A right-angle gearbox is driven by a motor through a bevel pinion. This part holds the pinion's bearings and joins the gearbox to the neck that carries the motor. Distances run along the pinion's axis from the gearbox's centre.
- Gearbox: 74 mm bore, face at 55 mm plus a 0.8 mm shim, four M5 threads on an 84 mm circle.
- Neck: 108 mm across, 70 mm bore, seated at 70 mm. Its four M5 screws lie on the same circle, 45 degrees from the others.
- Two taper bearings, 55 mm outside, back to back: at 40 to 57 and 66 to 83 mm.
- Oil stands about 10 mm below the axis. It must reach both bearings and return from a seal in the neck. Both joints must be tight.
- Loads: a 7 kg motor centred at about 250 mm, and 270 N of tooth force at 30 mm.
- At most 110 mm across, to clear the frame.
- 300 a year.

Bearings, gearbox and neck all share one axis, so this is a turned part. At 300 a year, aluminium bar needs no pattern and keeps the gearbox light.

- **Two spigots:** 73.97 mm into the gearbox and 69.97 mm into the neck. Each centres its joint and has an O-ring groove.
- **Bearing seats:** bored 0.03 mm under 55 mm, so the cups are a press fit. The 48 mm shoulder between them is 9 mm wide and takes both cups' backs.
- **Flange:** 108 mm across and 14.2 mm thick. Four counterbores, 6.5 mm deep, sink the gearbox screws' 5 mm heads below the neck's seat. Between them are four M5 threads for the neck.
- **Oil way:** a groove 5 mm wide and 2.3 mm deep runs under both cups. Fitted at the bottom, it lies well below the oil level, so oil flows out to the bearings and back from the seal.

The motor's weight puts 70 N x 0.19 m = 13 N m on the flange, a light load for its four screws.

CAD program (OpenSCAD, mm):

```openscad
// Input housing.

$fn = 180;

FIT = 0.03;
SHIM = 0.8;
GROOVE_W = 2.5;
GROOVE_DEEP = 1.55;
TAPER = [30, 55, 17, 13, 48];  // 32006: bore, outside, width, the cup's width and its shoulder
CUBE = 110;
BOX_BORE = 74;
BOX_CIRCLE = 84;
BOX_GROOVE = 47;
BOX_FACE = CUBE / 2 + SHIM;
COVER_D = 108;
SEAM = 70;
IN_BEARING = TAPER;
IN_FRONT = 40;
IN_REAR = 66;
OIL_WAY = [5, 2.3];  // width and depth; a groove under both cups leads oil between the bearings and back from the seal
IN_SPIGOT = 70;
IN_END = 85;
IN_SEAT = 63.5;
NECK_GROOVE = 78;
CLEAR = [5.5, 9];  // M5 clearance hole and counterbore
NECK_HOLE = 5;
eps = 0.01;

// A half section of [diameter, z] corners; a third figure is the chamfer at that corner.
function chamfered(section) =
    let (n = len(section))
    [for (i = [0 : n - 1])
        let (corner = section[i], p = [corner[0] / 2, corner[1]])
        each len(corner) < 3 ? [p] :
            [for (j = [i + n - 1, i + 1])
                let (other = section[j % n], way = [other[0] / 2, other[1]] - p)
                p + way / norm(way) * corner[2]]];

// The bore for two taper roller bearings whose cups lie back to back on a shoulder, from its rear end forward.
function cup_seats(bearing, seat, front, rear, end) =
    let (back = front + bearing[2])
    [[seat, end, 0.7], [seat, rear], [bearing[4], rear],
     [bearing[4], back], [seat, back], [seat, front, 0.7]];

module turned(section) {
    rotate_extrude() polygon(chamfered(section));
}

module groove(d, other_d, start, width) {
    turned([[d, start], [other_d, start], [other_d, start + width], [d, start + width]]);
}

module o_ring_groove(spigot, at) {
    groove(spigot - 2 * GROOVE_DEEP, spigot, at - GROOVE_W / 2, GROOVE_W);
}

module hub_keyway(d, key) {
    translate([0, -key[0] / 2, -150]) cube([d / 2 + key[1], key[0], 300]);
}

module circle_of(d, count, start = 0) {
    for (k = [0 : count - 1])
        rotate(start + 360 * k / count) translate([d / 2, 0, 0]) children();
}

module flange_hole(d) {
    translate([0, 0, BOX_FACE - eps]) cylinder(d = d, h = SEAM - BOX_FACE + 2 * eps);
}

INPUT_HOUSING = concat(
    [[BOX_BORE - FIT, IN_FRONT, 1], [BOX_BORE - FIT, BOX_FACE],
     [COVER_D, BOX_FACE, 0.3], [COVER_D, SEAM, 0.5],
     [IN_SPIGOT - FIT, SEAM], [IN_SPIGOT - FIT, IN_END, 1]],
    cup_seats(IN_BEARING, IN_BEARING[1] - FIT, IN_FRONT, IN_REAR, IN_END));

difference() {
    turned(INPUT_HOUSING);
    o_ring_groove(BOX_BORE, BOX_GROOVE);
    o_ring_groove(IN_SPIGOT, NECK_GROOVE);
    hub_keyway(IN_BEARING[1], OIL_WAY);

    // Box screws
    circle_of(BOX_CIRCLE, 4, 45) {
        flange_hole(CLEAR[0]);
        translate([0, 0, IN_SEAT]) cylinder(d = CLEAR[1], h = SEAM - IN_SEAT + eps);
    }

    // Neck screws
    circle_of(BOX_CIRCLE, 4) flange_hole(NECK_HOLE);
}
```
